A disposable lab vessel, with its closure, takes one liquid sample through pipetting, spinning and freezing. Heights are from the top face of the rack or rotor hole it hangs in.

- Holes: 11.0 mm across, 17 mm apart; pockets 40 mm deep.
- Holds 2.0 mL when shut, with air left above; leak-tight when inverted.
- Pipette tips up to 8 mm wide enter the mouth; the last drop must collect at one point.
- The closure stays with its vessel and works one-handed: at most 50 N to shut and 30 N to open.
- Spun at 25,000 x g in a 45° fixed-angle rotor; the sample, at 1.2 g/mL, then weighs 590 N.
- Fill readable every 0.25 mL; room for a handwritten label.
- -80 °C in storage, 121 °C when sterilised empty and open; 70% ethanol and bleach outside.
- Very little sample may cling to the inside.
- 20 million a year.

The closure must stay attached, so vessel, strap and cap are one injection moulding. Medical polypropylene hinges, stands 121 °C and resists ethanol and bleach.

The barrel is 10.8 mm across for the 11.0 mm hole, with a 0.84 mm wall. A 13.0 mm flange hangs on the face. A blunt cone gathers the last drop yet keeps the depth to 37.8 mm.

The plug's 9.24 mm lip snaps past an 8.90 mm bead and rests on its lower ramp, which pulls the cap down. The plug is hollow: its thin end springs, and it leaves air over 2.0 mL. Whether the snap stays within 50 and 30 N needs testing.

The 0.35 mm web starts at the flange's underside, so it closes in a loop of 1.43 mm radius and not a crease. A tab 2.7 mm past the flange takes the thumb.

It is moulded with the cap flat, for one straight pull. Marks and writing patch stand proud, so they don't notch the wall that the spin stretches.

The part in CadQuery (millimetres):

```python
"""Tube. The whole moulding. With bend 0 it lies flat, as in the mould.

Z is 0 at the flattened tip and points up; the hole's top face is at UNDER, 37.8 mm.
"""

from math import acos, cos, pi, radians, sin, tan
import cadquery as cq

LENGTH = 39.4
BARREL_D = 10.8
DRAFT = 0.5
WALL = 0.85
CONE_ANGLE = 50  # from the axis
TIP_R, FLOOR_T = 3.0, 0.75  # the tip is flattened for the gate
SHOULDER_R = 1.2
FLANGE_D = 13.0
FLANGE_T = 1.6
EDGE_DRAFT = 5
EDGE_R = 0.3
MOUTH_D, LEAD_IN = 10.0, 0.9
BORE_D = 9.1  # at the foot of the bead's lower ramp
BEAD_D, BEAD_CREST = 8.9, 0.1  # as high as a thumb's 30 N allows, since the lip is a closed ring
BEAD_IN, BEAD_ANGLE = 1.4, 12  # length of the upper ramp, slope of the lower one
PRELOAD = 0.05  # the lip's crest is still so far up the ramp when the rim lands
CAPACITY, TICK_STEP = 2000, 250  # microlitres
TICK_W = 0.45
LONG_TICK, SHORT_TICK = 90, 40  # degrees round the barrel
PATCH_Z, PATCH_H, PATCH_ARC = 21, 15, 90  # frosted; a plain field as high as its texture
TICK_RISE, PATCH_RISE = 0.05, 0.02
SPAN = 21.4  # tube axis to cap axis, as moulded
STRAP_W, STRAP_T = 4.0, 0.9
STRAP_BLEND = 1.0
WEB_T = 0.35
WEB_SLACK, WEB_RAMP = 0.3, 0.8
REST_ANGLE, CURL_X, CURL_L = 44, -9.7, 2.6  # the set that the flexed web keeps, from where and over what length
CAP_D = 13.3
PLATE_T, PLATE_SLOPE = 1.3, 2  # round the plug; it thickens toward the tab, which the thumb bends
RIM_W = 1.0
SIDE_L, SIDE_ANGLE = 2.8, 8  # straight sides that close in toward the tab
TAB_REACH, TAB_W, TAB_R = 9.2, 5.5, 3.0  # shut, tab to hinge loop is 19.3: at a pitch of 17 the tubes stand turned by 30 degrees
BEVEL_L, BEVEL_H = 1.3, 1.1  # thins the tab's underside for a thumb
PLUG_H = 3.6  # beyond the rim
PLUG_D = 8.9  # at the neck behind the lip
LIP_D, LIP_R = 9.24, 0.5  # 0.14 over the bore and 0.34 over the bead
LIP_ANGLE, NOSE_ANGLE, NOSE_H = 25, 25, 0.5  # steeper behind than the ramp, so that it seals on one line
PLUG_MOUTH_D = 8.3  # the thin end is the spring of the snap
PLUG_FLOOR_D, PLUG_ROOT_R = 7.4, 0.5  # its floor is one wall thick, which leaves air over a full tube
UNDER = LENGTH - FLANGE_T  # the flange's underside and, as moulded, the cap's outer face
PARTING = UNDER + EDGE_R
WEB_Z = UNDER + WEB_T / 2
WEB_L = pi * (LENGTH - WEB_Z) + WEB_SLACK  # shut, it loops about the flange's top face
ROOT_L = (SPAN - WEB_L) / 2
SEAL_Z = LENGTH - PLUG_H + NOSE_H - PRELOAD  # the bead's foot
TIP_Z = TIP_R - WALL + FLOOR_T  # centre of the round tip
TAPER = tan(radians(DRAFT))
CONE_SIN, CONE_COS = sin(radians(CONE_ANGLE)), cos(radians(CONE_ANGLE))


def shoulder(radius, z, tip_r):
    """Radius and height at which a drafted wall through (radius, z) meets the cone round a tip of tip_r."""
    apex = TIP_Z - tip_r / CONE_SIN
    r = (radius - (z - apex) * TAPER) / (1 - TAPER * CONE_COS / CONE_SIN)
    return r, apex + r * CONE_COS / CONE_SIN


def level(microlitres):
    """Height at which so much liquid stands."""
    r, z = shoulder(BORE_D / 2, SEAL_Z, TIP_R - WALL)
    in_cone = pi * r**3 * CONE_COS / CONE_SIN / 3
    return z + ((r**3 + 3 * TAPER * (microlitres - in_cone) / pi) ** (1 / 3) - r) / TAPER


def vessel_solid(radius, z, inset, above):
    """The outside (inset 0) or the inside (inset WALL): round tip, cone, drafted wall, then the points above."""
    tip_r = TIP_R - inset
    corner = shoulder(radius, z, tip_r)
    half = radians(90 - CONE_ANGLE) / 2
    return (
        cq.Workplane("XZ")
        .moveTo(0, TIP_Z - tip_r)
        .threePointArc(
            (tip_r * sin(half), TIP_Z - tip_r * cos(half)),
            (tip_r * CONE_COS, TIP_Z - tip_r * CONE_SIN),
        )
        .polyline([corner, (radius, z), *above], includeCurrent=True)
        .close()
        .revolve()
        .edges("%CIRCLE")
        .edges(cq.selectors.NearestToPointSelector((0, 0, corner[1])))
        .fillet(SHOULDER_R - inset)
    )


def marking(z, height, arc, rise, facing):
    """A low field on the barrel, with sloped ends so that it strips from the cavity."""
    low, high = (BARREL_D / 2 - (UNDER - h) * TAPER for h in (z, z + height))
    return (
        cq.Workplane("XZ")
        .polyline([
            (low - rise, z - rise),
            (low + rise, z + rise),
            (high + rise, z + height - rise),
            (high - rise, z + height + rise),
        ])
        .close()
        .revolve(arc, (0, 0, 0), (0, 1, 0))
        .rotate((0, 0, 0), (0, 0, 1), facing - arc / 2)
    )


def rounded_plate(plan):
    """The flange or the cap's plate: drafted, with rounded edges, and widest at the parting."""
    return (
        plan.offset2D((PARTING - UNDER) * tan(radians(EDGE_DRAFT)))
        .extrude(FLANGE_T, taper=EDGE_DRAFT)
        .faces("|Z")
        .edges()
        .fillet(EDGE_R)
        .translate((0, 0, UNDER))
    )


def strap_root():
    """The stiff end of the strap, blended into the flange or cap and swept down to the web."""
    ring = FLANGE_D / 2 - 1.5 * EDGE_R
    base = cq.Workplane(origin=(0, 0, UNDER))
    strap = cq.Workplane(origin=(-ROOT_L, 0, UNDER)).box(ROOT_L, STRAP_W, STRAP_T, centered=(False, True, False))
    root = (
        base.circle(ring)
        .extrude(STRAP_T)
        .union(strap)
        .edges("|Z")
        .edges(cq.selectors.BoxSelector((-ring, -STRAP_W, UNDER), (0, STRAP_W, LENGTH)))
        .fillet(STRAP_BLEND)
        .cut(cq.Workplane(origin=(0, 0, UNDER)).circle(ring - EDGE_R).extrude(STRAP_T))
    )

    # the ramp leaves the web level and runs through the blend into the strap's top
    rise = STRAP_T - WEB_T
    ramp_r = (WEB_RAMP**2 + rise**2) / (2 * rise)
    turn = acos(1 - rise / (ramp_r + STRAP_BLEND))
    middle, end = (
        (ramp_r * sin(a) - ROOT_L, UNDER + WEB_T + ramp_r * (1 - cos(a))) for a in (turn / 2, turn)
    )
    side = (
        cq.Workplane("XZ")
        .moveTo(-ROOT_L, UNDER + WEB_T)
        .threePointArc(middle, end)
        .tangentArcPoint(((ramp_r + STRAP_BLEND) * sin(turn) - ROOT_L, UNDER + STRAP_T), relative=False)
        .lineTo(0, UNDER + STRAP_T)
        .lineTo(0, UNDER)
        .lineTo(-ROOT_L, UNDER)
        .close()
        .extrude(STRAP_W, both=True)
    )
    return root.intersect(side)


def body():
    """Barrel, flange, mouth and markings, standing on the tip."""
    crest = SEAL_Z + (BORE_D - BEAD_D) / 2 / tan(radians(BEAD_ANGLE))
    bead = [(BEAD_D / 2, crest), (BEAD_D / 2, crest + BEAD_CREST)]
    throat = [(BORE_D / 2 + (z - SEAL_Z) * TAPER, z) for z in (crest + BEAD_CREST + BEAD_IN, LENGTH - LEAD_IN)]
    flange = rounded_plate(cq.Workplane().circle(FLANGE_D / 2))
    below = cq.Workplane(origin=(0, 0, -TIP_R)).box(BARREL_D, BARREL_D, TIP_R, centered=(True, True, False))
    bore = vessel_solid(BORE_D / 2, SEAL_Z, WALL, [*bead, *throat, (MOUTH_D / 2, LENGTH), (0, LENGTH)])
    part = (
        vessel_solid(BARREL_D / 2, UNDER, 0, [(0, UNDER)])
        .cut(below)
        .union(flange)
        .edges("%CIRCLE")
        .filter(lambda e: abs(e.radius() - BARREL_D / 2) < 0.01)
        .fillet(EDGE_R)
        .union(strap_root())
        .cut(bore)
    )
    for volume in range(TICK_STEP, CAPACITY + 1, TICK_STEP):
        arc = SHORT_TICK if volume % (2 * TICK_STEP) else LONG_TICK
        part = part.union(marking(level(volume) - TICK_W / 2, TICK_W, arc, TICK_RISE, -90))
    return part.union(marking(PATCH_Z, PATCH_H, PATCH_ARC, PATCH_RISE, 90))


def cap():
    """Plate, rim, lift tab and plug about the plug's axis: plug up, tab toward +x."""
    foot, end = UNDER + WALL, LENGTH + PLUG_H
    lip = end - NOSE_H

    side = radians(SIDE_ANGLE)
    x, y = CAP_D / 2 * sin(side), CAP_D / 2 * cos(side)
    side_x, side_y = x + SIDE_L * cos(side), y - SIDE_L * sin(side)
    outline = (
        cq.Workplane()
        .moveTo(x, y)
        .threePointArc((-CAP_D / 2, 0), (x, -y))
        .polyline(
            [(side_x, -side_y), (TAB_REACH, -TAB_W / 2), (TAB_REACH, TAB_W / 2), (side_x, side_y)],
            includeCurrent=True,
        )
        .close()
    )
    plan = outline.val().fillet2D(TAB_R, outline.vertices("not <X").vals())

    beyond = cq.Workplane(origin=(TAB_REACH - BEVEL_L - RIM_W, 0, 0)).box(
        CAP_D, CAP_D, 4 * FLANGE_T, centered=(False, True, True)
    )
    recess = (
        cq.Workplane(obj=plan)
        .toPending()
        .offset2D(-RIM_W)
        .extrude(-FLANGE_T)
        .cut(beyond)
        .faces(">X")
        .edges("|Z")
        .fillet(TAB_R - RIM_W)
        .faces(">Z")
        .val()
    )
    slope = radians(PLATE_SLOPE)
    floor = cq.Plane((0, 0, UNDER + PLATE_T), (cos(slope), 0, sin(slope)), (-sin(slope), 0, cos(slope)))
    pocket = cq.Solid.extrudeLinear(recess.moved(cq.Location(floor)), cq.Vector(0, 0, FLANGE_T))

    bevel = (
        cq.Workplane("XZ")
        .polyline([
            (TAB_REACH - 2 * BEVEL_L, LENGTH + BEVEL_H),
            (TAB_REACH + BEVEL_L, LENGTH - 2 * BEVEL_H),
            (TAB_REACH + BEVEL_L, LENGTH + BEVEL_H),
        ])
        .close()
        .extrude(CAP_D, both=True)
    )

    back, crest, front = (
        (LIP_D / 2 - LIP_R + LIP_R * cos(radians(a)), lip + LIP_R * sin(radians(a)))
        for a in (-LIP_ANGLE, 0, NOSE_ANGLE)
    )
    neck = back[1] - (back[0] - PLUG_D / 2) / tan(radians(LIP_ANGLE))
    plug = (
        cq.Workplane("XZ")
        .moveTo(*back)
        .threePointArc(crest, front)
        .lineTo(front[0] - (end - front[1]) * tan(radians(NOSE_ANGLE)), end)
        .lineTo(0, end)
        .lineTo(0, foot)
        .lineTo(PLUG_D / 2 + (neck - foot) * TAPER, foot)
        .lineTo(PLUG_D / 2, neck)
        .close()
        .revolve()
    )
    hollow = (
        cq.Workplane("XZ")
        .polyline([(0, foot), (PLUG_FLOOR_D / 2, foot), (PLUG_MOUTH_D / 2, end), (0, end)])
        .close()
        .revolve()
        .faces("<Z")
        .edges()
        .fillet(PLUG_ROOT_R)
    )
    return (
        rounded_plate(cq.Workplane(obj=plan).toPending())
        .cut(cq.Workplane(obj=pocket))
        .cut(bevel)
        .union(plug)
        .edges("%ELLIPSE")
        .filter(lambda e: e.IsClosed())
        .fillet(PLUG_ROOT_R)
        .cut(hollow)
        .union(strap_root())
    )


def web(x, length):
    """A straight piece of the web from x, toward the cap."""
    return cq.Workplane("YZ", origin=(x, 0, WEB_Z)).rect(STRAP_W, WEB_T).extrude(-length)


bend = REST_ANGLE

vessel, lid = body(), cap().rotate((0, 0, 0), (0, 0, 1), 180)
if bend:
    curl_r = CURL_L / radians(bend)
    curl = (
        cq.Workplane("YZ", origin=(CURL_X, 0, WEB_Z))
        .rect(STRAP_W, WEB_T)
        .revolve(bend, (0, curl_r, 0), (1, curl_r, 0))
    )
    # the cap and the web's far end, turned together round the curl's axis
    far = (
        lid.translate((CURL_L - SPAN, 0, 0))
        .union(web(CURL_X, SPAN - ROOT_L + CURL_X - CURL_L))
        .rotate((CURL_X, 0, WEB_Z + curl_r), (CURL_X, 1, WEB_Z + curl_r), bend)
    )
    tube = vessel.union(web(-ROOT_L, -ROOT_L - CURL_X)).union(curl).union(far)
else:
    tube = vessel.union(web(-ROOT_L, WEB_L)).union(lid.translate((-SPAN, 0, 0)))

result = tube
```
